A saw's head swings up about a front pin to cut less deep. This part ties its rear to the shoe, holds the chosen depth and shows it. Origin: the link's own pivot on the shoe; x to the rear, z up, in mm.

- Pivot: fixed 8 mm shoulder, 3.3 long.
- Front pin: x −302.5, z 12.
- On the head, at full depth: an M8 clamping stud at x −31.5, z 9.5, and a 4.5 mm sprung ball at x −19.5, z 5, pressing from the motor side.
- Head swing: 0 at the full 66.7 mm cut, 29.7 degrees at no cut. The part must stop the stud at both ends.
- The ball must find 12.7, 19.1 and 38.1 mm, which lie at 23.9, 21.0 and 12.6 degrees.
- Scale legible from the blade side, and read at the lower edge of the clamp lever's round eye, 12.5 mm below the stud's axis.
- Rear load about 85 N, up or down at the stud; clamp about 900 N, between a boss on the head and a washer on the stud.
- Outdoor dust and rain; 100,000 a year.

A flat strip does all of this: it pivots at the foot, and the stud slides in a slot. I stamp it from 3.04 mm S355 and zinc plate it. It turns freely on the 3.3 mm shoulder through an 8.2 mm hole.

The slot is 9 mm wide for the M8 stud and follows an arc of 162.7 mm radius. Its lower end stops the stud at full depth. Its upper end lets the head reach 30.8 degrees, just past the point where the blade leaves the sole.

Three dimples, 3.3 mm wide, are drilled in the back. They are blind, so the ball's marks don't break up the scale on the front. There, nine long ticks stand 6.35 mm of cut apart, with short ones every 3.2 mm on the other side of the slot. All are pressed 0.2 mm deep, so they outlast paint.

One face at a friction of 0.15 holds 900 × 0.15 = 135 N. Over most of the travel that is above the load along the slot, which is 84 to 102 N from 12.7 to 60 mm of cut. Near full depth the stud slides only 0.5 mm for each millimetre that the head's rear moves, so the 85 N becomes 85 / 0.5 = 170 N along the slot. One face is too little there, but the link is gripped on both, and they hold 2 × 135 = 270 N.

The part in CadQuery (millimetres):

```python
"""Depth link. Zero is the blade's axis at full depth, so the link's own pivot stands at (173.5, 9.5);
x to the rear, y up (the brief's z), z from the back of the link toward the blade side."""

from math import acos, asin, atan2, cos, degrees, dist, hypot, radians, sin, tan
import cadquery as cq


def polar(radius, angle, about=(0, 0)):
    return (about[0] + radius * cos(radians(angle)), about[1] + radius * sin(radians(angle)))


def bearing_to(point, about):
    return degrees(atan2(point[1] - about[1], point[0] - about[0]))


def angle_between(a, b, opposite):
    return degrees(acos((a * a + b * b - opposite**2) / (2 * a * b)))


SHEET = 3.04
CUT_DEPTH = 66.7
PIVOT_HOLE = 8.2
DEPTH_PIVOT, STUD, LINK_PIVOT, LINK_CENTRE = (-129, 21.5), (142, 19), (173.5, 9.5), (-13.5, -29)
SLOT_R, SLOT_W, SLOT_FROM, SLOT_TO = dist(STUD, LINK_CENTRE), 9, bearing_to(STUD, LINK_CENTRE), 66
LINK = [(133.6, 0.5, 3), (145, 0.5, 4), (149, 8.5, 4), (161.5, 8.5, 2), (165, -0.9, 9), (184, -0.9, 10), (184, 19.7, 10), (167, 19.7, 4), (163, 22.7, 4), (156.8, 22.7, 2),
        (130.8, 94.2, 175), (65, 130.6, 20), (41.5, 132.5, 10), (42.5, 113.9, 9), (113.4, 79.4, 150), (133.2, 14.4, 3)]
TICK_STEP, TICK_W, TICK_DEEP = 6.35, 0.6, 0.2
PLUNGER = (154, 14.5)
DEPTH_DETENTS = (12.7, 19.1, 38.1)
DIMPLE = (3.3, 0.5)


def raised(at, depth):
    """Where a point of the head stands at that depth of cut."""
    arm = hypot(*DEPTH_PIVOT)
    swing = degrees(asin((CUT_DEPTH - depth - DEPTH_PIVOT[1]) / arm) + asin(DEPTH_PIVOT[1] / arm))
    return polar(dist(at, DEPTH_PIVOT), bearing_to(at, DEPTH_PIVOT) + swing, DEPTH_PIVOT)


def slot_angle(depth):
    """Where the stud stands in the link's slot."""
    return bearing_to(LINK_PIVOT, LINK_CENTRE) + angle_between(dist(LINK_PIVOT, LINK_CENTRE), SLOT_R, dist(raised(STUD, depth), LINK_PIVOT))


def dimple_at(depth):
    """The point of the link that lies under the ball."""
    ball, lean = raised(PLUNGER, depth), bearing_to(raised(STUD, depth), LINK_PIVOT) - bearing_to(polar(SLOT_R, slot_angle(depth), LINK_CENTRE), LINK_PIVOT)
    return polar(dist(ball, LINK_PIVOT), bearing_to(ball, LINK_PIVOT) - lean, LINK_PIVOT)


TICKS = [(SLOT_R + out, length, slot_angle(i * step) - 4.4)  # radius, length, angle; they are read at the lower edge of the lever's eye
         for out, length, step, numbers in ((9.5, 7, TICK_STEP, range(9)), (-7, 3, TICK_STEP / 2, range(1, 18))) for i in numbers]


def outline(corners):
    """The closed wire round rounded corners (x, y, radius)."""
    points = [cq.Vector(x, y) for x, y, _ in corners]
    rounds = []
    for i, (p, (_, _, radius)) in enumerate(zip(points, corners)):
        a = (p - points[i - 1]).normalized()
        b = (points[(i + 1) % len(points)] - p).normalized()
        half = a.getAngle(b) / 2
        setback = radius * tan(half)
        rounds.append((p - a * setback, p + (b - a).normalized() * (radius * (1 / cos(half) - 1)), p + b * setback))
    wire = cq.Workplane("XY").moveTo(rounds[-1][2].x, rounds[-1][2].y)
    for start, middle, end in rounds:
        wire = wire.lineTo(start.x, start.y).threePointArc((middle.x, middle.y), (end.x, end.y))
    return wire.close()


def arc_slot(centre, radius, width, start, end):
    """The closed wire of a round-ended slot along an arc."""
    inner, outer, middle = radius - width / 2, radius + width / 2, (start + end) / 2
    return (
        cq.Workplane("XY")
        .moveTo(*polar(outer, start, centre))
        .threePointArc(polar(outer, middle, centre), polar(outer, end, centre))
        .threePointArc(polar(width / 2, end + 90, polar(radius, end, centre)), polar(inner, end, centre))
        .threePointArc(polar(inner, middle, centre), polar(inner, start, centre))
        .threePointArc(polar(width / 2, start - 90, polar(radius, start, centre)), polar(outer, start, centre))
        .close()
    )


slot = arc_slot(LINK_CENTRE, SLOT_R, SLOT_W, SLOT_FROM + 0.17, SLOT_TO - 0.17).extrude(SHEET)
pivot_hole = cq.Workplane("XY").moveTo(*LINK_PIVOT).circle(PIVOT_HOLE / 2).extrude(SHEET)
marks = (
    cq.Workplane("XY", origin=(0, 0, SHEET))
    .pushPoints([cq.Location(cq.Vector(*polar(radius, angle, LINK_CENTRE), 0), cq.Vector(0, 0, 1), angle) for radius, _, angle in TICKS[:9]])
    .rect(TICKS[0][1], TICK_W)
    .extrude(-TICK_DEEP)
    .pushPoints([cq.Location(cq.Vector(*polar(radius, angle, LINK_CENTRE), 0), cq.Vector(0, 0, 1), angle) for radius, _, angle in TICKS[9:]])
    .rect(TICKS[-1][1], TICK_W)
    .extrude(-TICK_DEEP)
)
dimple = (
    cq.Workplane("XZ")
    .polyline([(0, 0), (DIMPLE[0] / 2, 0), (DIMPLE[0] / 2, DIMPLE[1]), (0, DIMPLE[1] + 0.3 * DIMPLE[0])])
    .close()
    .revolve(360, (0, 0, 0), (0, 1, 0))
)

link = outline(LINK).extrude(SHEET).cut(slot).cut(pivot_hole).cut(marks)
for x, y in map(dimple_at, DEPTH_DETENTS):
    link = link.cut(dimple.translate((x, y, 0)))

result = link
```
